Please design the top half of a drone's pumpkin cage. It guards four propellers and carries face and stem. Datum: centre axis, z = 0 at the joint, nose -y, right +x; mm.

- Lower rim: twelve lobes, outside radius 90 at crests (one at the nose), 86 in creases; eight tabs inside, outer faces at radius 88.7, 2.5 high; rear key 2.4 x 1.3.
- Frame eyelets: tops at z = 3.2, 84.6 out on ±x and ±y, 7.3 to each side (rear 5.5); 1.4 screws from above.
- Propellers: 47 across, 55 out on those axes, z 9 to 16.
- Face pegs, 1.5, along y, x/z: ±21.5/20, ±20.9/27, 0/3, 0/8.5.
- Stem: foot 27.6 across, spigot 8.4, a 3.6 hole 7.8 out to rear right. Screws from below 9.5 out: front right 4 long, rear left 8; they enter 2.9 and 2.8.

Crash load 62 N. Yearly need: 100,000.

Twenty-four ribs run from a 5.3 high band to a 38 hub. I mould them in ABS, which is tough and cements well, and draw them upward so that every window opens along the pull. The ribs are 1.1 thick and 3 wide at the band. Toward the hub they flare by 0.6, which makes up most of what the draft takes from them.

The hub's top lies at z = 44.5, about 9 below the crown, so the stem grows out of a hollow. A skirt stiffens it, 6.5 deep so that the ribs' fins land on it. I feed the mould there, and the clipped sprue's stub enters the stem's hole and sets its angle. A 4.1 post under the hub takes up the longer screw's extra length.

Pads widen the ribs round the peg holes, which are 1.7 to leave room for cement. Blocks on the band carry 1 thick ears over the eyelets, slotted radially to absorb shrinkage. Webs behind the side ribs, and the fin behind the rear one, end at radius 83, about 4 from the blades; a hard knock from the side or the rear could close that.

Plain ribs would miss the crash load. In a landing on the stem, 62 N puts 2.6 N on each of the 24. The stem leans, and its top strikes about 28 off the axis; that tilts the hub and adds as much again at the front left. Over half the 71 from hub to band, 5.2 N makes 185 N mm, or about 330 MPa in a section of 2.8 x 1.1, and ABS yields near 40. So every rib but the three that hold the face has a fin behind it, about 0.9 thick at its edge and 5.5 deep, from the hub's skirt to the band. On the rotors' axes, level with the blades, it stops at radius 83. These 21 carry nearly all, the worst of them 7 N or 250 N mm, which makes about 30 MPa. The draft thickens the fins upward, so they step thinner at the shoulder. They add some 12 g, which the drone's weight sum has to count.

CAD program (build123d, mm):

```python
"""Upper cage."""

from functools import cache
from math import copysign, cos, radians, sin, tan
from build123d import *

SPLIT = 50.2  # above the floor
CAGE_WALL = 1.1
WALL = 0.9
DRAFT = 0.6
LEAD_IN = 0.3
PLAY = 0.2
CLEAR_D = 1.6
BOSS_D = 3.2
LOBES = 12
LOBE = 360 / LOBES
CREST_R, CREASE_R = 90, 86
CAGE_LEAN = 1  # of the wall where it leaves the split
UPPER_CREST = ((82, 25), (35, 90), (62, 121))  # tangent arcs: radius, and the lean at which each ends
UPPER_CREASE = ((78, 25), (31, 90), (104, 108))
LOWER_CREST = ((58, 35), (44, 80))
LOWER_CREASE = ((48, 35), (40, 80))
BAND_H = 5.3
RIB_W, RIB_W_INNER, RIB_ROOT = 3, 3.6, 0.6  # at the band, at the hub, root radius; the ribs are a full wall thick so that they fill
HUB_R, HUB_TOP, HUB_H = 19, 44.5, 6.5  # the skirt reaches down to the feet of the fins
HUB_NOTCH_AT, HUB_NOTCH_W, HUB_NOTCH_H = 68, 1.2, 2.5  # in the hub's skirt
HUB_POST_H = 4.1  # under the hub; the head of the stem's rear screw sits on it
HUB_ROOT = 0.6  # radius where the skirt and the post meet the hub's underside
STUB_R, STUB_D, STUB_TOP_D = 7.8, 3.4, 3  # the stub of the clipped sprue stands on the hub and clocks the stem
WEB_R = 83  # inner edge of the webs behind the two side ribs
POST_AT, POST_R, POST_TOP_R, POST_H, POST_W = 45, 81, 84.5, 26, 2.2  # posts on the two cheek ribs
LUG_R = 84.6
EAR_D = 4.4
EAR_T = 1
LUG_SLOT = 0.6  # eyelets and ears are slots along their arm: they locate across it, and take up how differently frame and cages shrink
LUG_SIDES = {"right": 7.3, "rear": 5.5, "left": 7.3, "front": 7.3}  # the rear pair is closer, so that the frame goes in one way only
BLOCK_R, BLOCK_W, BLOCK_T, BLOCK_BOTTOM, BLOCK_TOP = 90.5, 3.4, 1.8, 1.5, 6  # blocks on the band that carry the screws' ears
KEY_W, KEY_H = 2.4, 1.3  # the lower rim's key, which clocks this cage
FIN_D, FIN_STEP = 5.5, 14  # fins behind the ribs: depth, and how far in from the rim they step thinner
FIN_CLEAR = 18  # up to this height the fins on the rotors' axes end at WEB_R, clear of the blades
PEG_HOLE = 1.7
EYE_PEGS = ((21.5, 20), (20.9, 27))
EYE_PAD_R, EYE_PAD = 81.3, (3.6, 2.4)  # the rib widens round the peg holes
NOSE_PAD = ((-7, 0), (7, 0), (0, 22))
NOSE_PEGS = ((0, 3), (0, 8.5))
STEM_TURN = 45  # it leans to the front left
SPIGOT_D = 8.4
STEM_SCREW_Y = 9.5
ARMS = {"right": 0, "rear": 90, "left": 180, "front": 270}  # about z, from +x
SEAM = 3.2
UP = (Align.CENTER, Align.CENTER, Align.MIN)
SLOPE = tan(radians(DRAFT))


def polar(r, bearing, z=0):
    return Vector(r * sin(radians(bearing)), -r * cos(radians(bearing)), z)


def outline(corners, radius=0):
    with BuildSketch() as sketch:
        Polygon(*corners, align=None)
        if radius:
            fillet(sketch.vertices(), radius)
    return sketch.sketch


def oblong(x0, x1, y0, y1, radius=0):
    return outline(((x0, y0), (x1, y0), (x1, y1), (x0, y1)), radius)


def discs(places, d):
    with BuildSketch() as sketch:
        with Locations(*places):
            Circle(d / 2)
    return sketch.sketch


def tapered(sketch, z0, z1, draft=DRAFT):
    """The sketch, laid at z0 and drawn to z1, narrowing by the draft."""
    (face,) = sketch.faces()
    if face.normal_at().Z * (z1 - z0) < 0:
        face = -face
    return Solid.extrude_taper(face.moved(Pos(0, 0, z0)), (0, 0, z1 - z0), draft)


def turned(profile, at=(0, 0)):
    """The profile (r, z), closed on its upright axis and revolved."""
    with BuildPart() as body:
        revolve(Plane.XZ * outline([(0, profile[0][1]), *profile, (0, profile[-1][1])]), Axis.Z)
    return body.part.solid().moved(Pos(*at))


def frontal(sketch, y0=-100, y1=-55):
    """The sketch (x, z), drawn through the front of the cage."""
    with BuildPart() as prism:
        extrude(Plane.XZ.offset(-y0) * sketch, y1 - y0, dir=(0, 1, 0))
    return prism.part


def lug_places():
    return [Rot(0, 0, turn) * Pos(LUG_R, way * LUG_SIDES[name]) for name, turn in ARMS.items() for way in (-1, 1)]


def stem_screw_places():
    return [Rot(0, 0, STEM_TURN) * Pos(0, way * STEM_SCREW_Y) for way in (-1, 1)]


@cache
def meridian(start_r, arcs, inset=0):
    """A rib's line as (r, distance from the split), inset from the cage's outside."""
    with BuildLine() as line:
        lean = CAGE_LEAN
        at = Vector(start_r - inset * cos(radians(lean)), -inset * sin(radians(lean)))
        for radius, end in arcs:
            at = JernArc(at, (-sin(radians(lean)), cos(radians(lean))), radius - inset, end - lean) @ 1
            lean = end
    return line.wire()


@cache
def pumpkin(side, inset=0):
    """The lobed body above (1) or below (-1) the split."""
    crest = meridian(CREST_R, UPPER_CREST if side > 0 else LOWER_CREST, inset)
    crease = meridian(CREASE_R, UPPER_CREASE if side > 0 else LOWER_CREASE, inset)
    steps = 14 if side > 0 else 9
    rings = []
    for k in range(steps + 1):
        high, low = crest @ (k / steps), crease @ (k / steps)
        if k == 0 or (side > 0 and k == steps):
            z = HUB_TOP - inset if k else 0
            high, low = Vector(high.X, z), Vector(low.X, z)
        rings.append(Wire([Edge.make_three_point_arc(polar(low.X, LOBE * (n - 0.5), side * low.Y), polar(high.X, LOBE * n, side * high.Y),
                                                     polar(low.X, LOBE * (n + 0.5), side * low.Y)) for n in range(LOBES)]))
    end = [Face(rings[-1])] if side > 0 else Shell.make_loft([rings[-1], Vertex(0, 0, -low.Y)], ruled=True).faces()
    return Solid(Shell([Face(rings[0]), *Shell.make_loft(rings).faces(), *end])).fix()


def rib_flank(bearing, width, r):
    """A point on a rib's flank, in plan. The rib widens toward the hub, against what the draft takes from it."""
    flare = (RIB_W_INNER - RIB_W) * (CREST_R - r) / (CREST_R - HUB_R)
    return polar(r, bearing) + polar(copysign(abs(width) + flare, width) / 2, bearing + 90)


def window(inner_edge, widths, z0, z1, outer_edge=None):
    """The opening between two ribs, from z0 on and widening by the draft. The inner edge is a list of (bearing, radius), the outer one just the radii at its two ends."""
    grown = abs(z1 - z0) * SLOPE
    (b0, r0), *between, (b1, r1) = inner_edge
    first, last = widths[0] - 2 * grown, 2 * grown - widths[1]
    far0, far1 = outer_edge or (CREST_R + 6, CREST_R + 6)
    prism = tapered(outline([rib_flank(b0, first, r0 - grown), rib_flank(b0, first, far0), rib_flank(b1, last, far1), rib_flank(b1, last, r1 - grown),
                             *(polar(r - grown, b) for b, r in between)]), z1, z0)
    if outer_edge:
        return prism
    roots = [e for e in prism.edges().group_by(Axis.Z)[0 if z1 > z0 else -1] if max((e @ 0).length, (e @ 1).length) > CREST_R > min((e @ 0).length, (e @ 1).length)]
    return prism.fillet(RIB_ROOT, roots)


def upper_windows():
    step = LOBE / 2
    plain = window(((0, HUB_R), (step, HUB_R)), (RIB_W, RIB_W), BAND_H, HUB_TOP + 12)
    with BuildPart() as face_pads:
        add(frontal(outline(NOSE_PAD), y1=-80))
        for bearing in (-step, step):
            for z in (0, HUB_TOP):
                with BuildSketch(Plane(polar(EYE_PAD_R, bearing, z), x_dir=polar(1, bearing), z_dir=(0, 0, 1))):
                    Ellipse(EYE_PAD[0] - z * SLOPE, EYE_PAD[1] - z * SLOPE)
            loft()
    all_round = [plain.rotate(Axis.Z, n * step) for n in range(-2, 2 * LOBES - 2)]
    return [opening - face_pads.part for opening in all_round[:4]] + all_round[4:]


def web(line, edge_r, side, bearing):
    """A fin behind the rib that follows the line, with an upright inner edge."""
    with BuildPart() as fin:
        with BuildSketch(Plane.XZ):
            with BuildLine():
                add(line)
                Polyline(line @ 1, ((line @ 1).X, (line @ 0).Y), line @ 0)
            make_face()
        extrude(amount=RIB_W, both=True)
        half = WALL / 2 + SPLIT * SLOPE
        add(tapered(oblong(edge_r - SPLIT * SLOPE, CREST_R + 5, -half, half), SPLIT, 0), mode=Mode.INTERSECT)
        if side < 0:
            mirror(about=Plane.XY, mode=Mode.REPLACE)
    return fin.part.rotate(Axis.Z, bearing - 90)


def rib_fin(bearing):
    """A fin behind a whole rib, from the band to the hub's skirt. Its steep length is drafted from the band up, the rest from the skirt's foot, so that it stays thin."""
    start_r, arcs = (CREASE_R, UPPER_CREASE) if bearing % LOBE else (CREST_R, UPPER_CREST)
    back, edge = meridian(start_r, arcs, WALL / 2), meridian(start_r, arcs, CAGE_WALL + FIN_D)
    low, foot, top, end = BAND_H - 1, HUB_TOP - HUB_H, HUB_TOP + 12, HUB_R - 0.7 - WALL / 2
    steep, flat = (WALL / 2 + (top - z) * SLOPE for z in (low, foot))
    with BuildPart() as fin:
        with BuildSketch(Plane.XZ):
            with BuildLine():
                add(back)
                Polyline(back @ 1, (end, (back @ 1).Y), (end, (edge @ 1).Y), edge @ 1)
                add(edge)
                Line(edge @ 0, back @ 0)
            make_face()
            if bearing % 90 == 0:
                Polygon((WEB_R - 5, 0), (WEB_R + PLAY, 0), (WEB_R, FIN_CLEAR), (WEB_R - 5, FIN_CLEAR), align=None, mode=Mode.SUBTRACT)
        extrude(amount=RIB_W, both=True)
        add(tapered(oblong(HUB_R / 2, CREST_R, -flat, flat), top, SPLIT / 2).fuse(tapered(oblong(start_r - FIN_STEP, CREST_R + 5, -steep, steep), top, low)), mode=Mode.INTERSECT)
    return fin.part.rotate(Axis.Z, bearing - 90)


def cheek_post(bearing):
    line = meridian(CREASE_R, UPPER_CREASE, CAGE_WALL / 2)
    back = [line.position_at(z, PositionMode.LENGTH) for z in range(POST_H + 2, 5, -4)]
    with BuildPart() as post:
        with BuildSketch(Plane.XZ):
            Polygon(*back, (CREASE_R - 0.4, BAND_H - 1), (CREASE_R, POST_H / 2), (POST_TOP_R, POST_H - 1), (POST_TOP_R - 1.5, POST_H), align=None)
        extrude(amount=POST_W, both=True)
        add(tapered(oblong(POST_R - 5, CREST_R, -POST_W / 2, POST_W / 2), 0, 2 * POST_H), mode=Mode.INTERSECT)
    return post.part.rotate(Axis.Z, bearing - 90)


def screw_block():
    """A block on the band, and the ear behind it that lies on the frame's eyelet."""
    face = BLOCK_R - LUG_R
    with BuildPart() as block:
        with BuildSketch(Plane.XY.offset(SEAM)):
            Circle(EAR_D / 2)
            Rectangle(face - BLOCK_T / 2, BLOCK_W - PLAY, align=(Align.MIN, Align.CENTER))
            SlotCenterToCenter(LUG_SLOT, CLEAR_D, mode=Mode.SUBTRACT)
        extrude(amount=EAR_T)
        add(tapered(oblong(face - BLOCK_T, face, -BLOCK_W / 2, BLOCK_W / 2), BLOCK_BOTTOM, BLOCK_TOP))
    return block.part


def key(y0, y1, root, way, play=0):
    """A tongue in a wall that lies between y0 and y1, with a lead-in; with play, the notch for it."""
    half, tip = KEY_W / 2 + play, root + way * (KEY_H + play)
    return frontal(outline(((-half, root), (half, root), (half, tip - way * LEAD_IN), (half - LEAD_IN, tip), (LEAD_IN - half, tip), (-half, tip - way * LEAD_IN))), y0, y1)


def sprue_stub():
    """Clipped level with the tops of the ribs."""
    crown = (meridian(CREST_R, UPPER_CREST[:2]) @ 1).Y
    return turned(((STUB_D / 2, HUB_TOP), (STUB_TOP_D / 2, crown)), (STUB_R, 0)).rotate(Axis.Z, STEM_TURN)


UPPER_PEGS = (*NOSE_PEGS, *((way * x, z) for x, z in EYE_PEGS for way in (-1, 1)))


def peg_holes(places):
    return frontal(discs(places, PEG_HOLE), -110, -65).solids()


crest, crease = meridian(CREST_R, UPPER_CREST[:2], CAGE_WALL / 2), meridian(CREASE_R, UPPER_CREASE[:2], CAGE_WALL / 2)
foot, under, root = HUB_TOP - HUB_H, HUB_TOP - CAGE_WALL, HUB_TOP - CAGE_WALL / 2
with BuildPart() as skirt:
    outer, inner = HUB_R - 0.7, HUB_R - 0.7 - WALL
    with BuildSketch(Plane.XZ) as section:
        Polygon((inner, foot), (outer, foot), (outer + 0.05, root), (inner - WALL, root), (inner - WALL, under), (inner - 0.05, under), align=None)
        fillet(section.vertices().sort_by_distance((inner, under))[0], HUB_ROOT)
    revolve(axis=Axis.Z)
    with Locations(Rot(0, 0, HUB_NOTCH_AT) * Pos(0, -HUB_R, foot)):
        Box(HUB_NOTCH_W, HUB_H, HUB_NOTCH_H, align=UP, mode=Mode.SUBTRACT)
with BuildPart() as post:
    r = BOSS_D / 2
    add(turned(((r + WALL, root), (r + WALL, under), (r + 0.05, under), (r, under - HUB_POST_H))))
    fillet(post.edges().filter_by(GeomType.CIRCLE).group_by(Axis.Z)[1].sort_by(SortBy.RADIUS)[0], HUB_ROOT)
seat = (SPIGOT_D + PLAY) / 2
hub_holes = [turned(((seat + LEAD_IN, HUB_TOP), (seat, HUB_TOP - LEAD_IN), (seat, under))),
             *(place * turned(((CLEAR_D / 2, HUB_TOP), (CLEAR_D / 2, under), (CLEAR_D / 2 + 0.05, under - HUB_POST_H))) for place in stem_screw_places())]
block = screw_block()
webs = [web(line, r, 1, way * bearing) for line, r, bearing in ((crest, WEB_R, 90), (crease, POST_R, POST_AT)) for way in (-1, 1)]
fins = [rib_fin(n * LOBE / 2) for n in range(2, 2 * LOBES - 1)]  # behind all ribs but the three that hold the face
with BuildPart() as cage:
    add(pumpkin(1))
    add([pumpkin(1, CAGE_WALL), *upper_windows(), *peg_holes(UPPER_PEGS), key(CREASE_R, BLOCK_R, 0, 1, PLAY)], mode=Mode.SUBTRACT)
    add([skirt.part, stem_screw_places()[1] * post.part, sprue_stub(), *webs, *fins, cheek_post(-POST_AT), cheek_post(POST_AT),
         *(place * block for place in lug_places())])
    add(hub_holes, mode=Mode.SUBTRACT)

result = cage.part
```
